A wire grid that holds hot packs off the floor of a water tank needs an outer frame, 2,000 a year. The tank is 364 x 310 mm inside with 54 mm corners, and the grid must lift out by hand without scraping. From the grid's middle, seven 5 mm wires lie across the top of the frame from front to rear at x = 0, ±40, ±80 and ±125, and five more end against its inner sides, in its own plane, at y = 0, ±43 and ±86. It is always in 74 °C hard water, and a pack standing near one end may put 15 N on a side.

One hoop of 5 mm 304 stainless wire does the job, the same size as the wires that meet it, so that both heat evenly when resistance welded. It is bent on a CNC wire bender to 350 x 296 mm on its centre line, which leaves 4.5 mm to the tank's wall on every side.

The corners are bent to 48 mm. They follow the tank's corners, and leave straight lengths to x = ±127 and y = ±100, so every grid wire is centred on a straight part.

The ends are butt welded in the rear side at x = 21.5, about midway between two crossings, where the electrodes have room. Taken as a simple beam over the full 296 mm, a side with 15 N in its middle sees 90 MPa, well below yield. Pickling after welding takes off the heat tint, and passivating then restores the surface.

The model, in CadQuery:

```python
"""Rack frame."""

import cadquery as cq

SEAM = 0.1  # half the gap between the wire's ends, which the butt weld closes
PITCH = 43
WIRE = 5
GRID_W = 350
GRID_D = 296
GRID_R = 48

x, y, seam = GRID_W / 2, GRID_D / 2, PITCH / 2
d = WIRE
radius = GRID_R

path = (
    cq.Workplane("XY")
    .moveTo(seam + SEAM, y)
    .lineTo(x - radius, y)
    .tangentArcPoint((radius, -radius))
    .lineTo(x, -y + radius)
    .tangentArcPoint((-radius, -radius))
    .lineTo(-x + radius, -y)
    .tangentArcPoint((-radius, radius))
    .lineTo(-x, y - radius)
    .tangentArcPoint((radius, radius))
    .lineTo(seam - SEAM, y)
)

result = cq.Workplane("YZ", origin=(seam + SEAM, y, 0)).circle(d / 2).sweep(path)
```
